- A small quadcopter lands and crashes nose first. This part takes the scrape and the knock below its nose, and props up the front when no battery is fitted.
- Datum: floor under the craft's centre, y to the tail, mm.
- Battery plate above: underside at z 2.0, its rounded end bar 31.8 x 7 centred on y -48.3.
- In the plate: two 2.6 holes at x ±4.5, y -48.3, 0.9 deep, opening above into 4.0 seats.
- Screw heads under the plate at x ±12.4, y -48.3: 3.5 across, 1.3 high.
- Canopy nose: lower edge at z 9.3, front at y -58.6, 24.4 wide.
- Frame, above the plate: underside at z 5.0, front edge at y -50.5. It moves 1 mm up and down, and at most 1.4 mm forward, where it meets the canopy's posts above the screws.
- Drop: 193 g from 1 m, 1.9 J.
- 3,000 a year.

It has to give, slide and come back, so it is moulded in TPU.

Under the plate lies a 2 mm sole with the outline of the plate's end. In front of it a ramp rises from the floor to just under the canopy's nose, so the craft skids up over grass and doesn't dig in. The ramp is 22.4 mm wide and ends 0.3 mm behind the nose. Its rear face stays about 1.5 mm ahead of the frame, just more than the 1.4 mm that the frame can slide forward.

Two 2.6 mm pegs with 3.4 mm barbs button into the plate, so it can be changed without tools. Their tips end at z 3.9, 0.1 mm under the frame at its lowest. The screw heads pass through 4.2 mm holes and bear on the metal; soft plastic under them would let the screws work loose.

Three pockets in the ramp's top thin its thickest part from 4.9 to 3.7 mm, so it cools sooner and crushes more easily. What stays solid under them still cools later than the 1.4 mm walls between them and the 2 mm sole, and may sink a little, which a scraped face can bear. Whether it absorbs the 1.9 J is to be tested.

CAD program (CadQuery, mm):

```python
"""Chin bumper."""

import cadquery as cq

CHEEK_X = 11.5
NOSE_Y = -58.6
SKIRT_Z = 9.3
POSTS = [(12.4, -48.3), (10.7, 48.9)]
POST_Z = 3.5
PLATE_T = 1.5
PLATE_EAR_D = 7.0
PLATE_Z = POST_Z - PLATE_T
BUMPER_R, CHIN_LIP, CHIN_R = 0.6, 1.6, 1.2
BUMPER_POCKET = 4.2  # the screw heads pass through and bear on the plate
PEG_X = 4.5
PEG_D = 2.6
PEG_BARB = 0.4
PEG_NECK = 0.9
PEG_TIP = 1.0


def bumper_sole(x, y):
    """A soft sole that two barbed pegs button under one end of the battery plate."""
    r, neck = PEG_D / 2, PLATE_Z + PEG_NECK
    peg = (
        cq.Workplane("XZ")
        .polyline([(0, PLATE_Z), (r, PLATE_Z), (r, neck), (r + PEG_BARB, neck), (r + PEG_BARB, neck + 0.3), (r - 0.2, neck + PEG_TIP), (0, neck + PEG_TIP)])
        .close()
        .revolve(360, (0, 0), (0, 1))
    )
    sole = (
        cq.Workplane("XY", origin=(0, y, PLATE_Z))
        .slot2D(2 * x + PLATE_EAR_D, PLATE_EAR_D)
        .extrude(-PLATE_Z, taper=6)
        .faces("<Z")
        .edges()
        .fillet(BUMPER_R)
        .faces(">Z")
        .workplane(origin=(0, 0, PLATE_Z))
        .pushPoints([(x, y), (-x, y)])
        .hole(BUMPER_POCKET)
    )
    return sole.union(peg.translate((PEG_X, y, 0))).union(peg.translate((-PEG_X, y, 0)))


def make_chin_bumper():
    x, y = POSTS[0]
    front, back = NOSE_Y + 0.3, y - PLATE_EAR_D / 2 - 0.1
    ramp = [(back + 1.2, 0), (back - 0.6, 0), (front, SKIRT_Z - CHIN_LIP), (front, SKIRT_Z - 0.1), (back - 0.2, SKIRT_Z - 0.1), (back, PLATE_Z), (back + 1.2, PLATE_Z)]
    chin = (
        cq.Workplane("YZ")
        .polyline(ramp)
        .close()
        .extrude(CHEEK_X - 0.3, both=True)
        .edges()
        .filter(lambda e: abs(e.Center().x) > 1 and e.Center().y < back - 1 and e.Center().z < SKIRT_Z - 0.5)
        .fillet(CHIN_R)
    )
    # cored pockets
    pockets = (
        cq.Workplane("XY", origin=(0, back - 2.75, SKIRT_Z))
        .rarray(7, 1, 3, 1)
        .rect(5.6, 2.9)
        .extrude(-2.6, taper=5)
    )
    return chin.cut(pockets).union(bumper_sole(x, y))


result = make_chin_bumper()
```
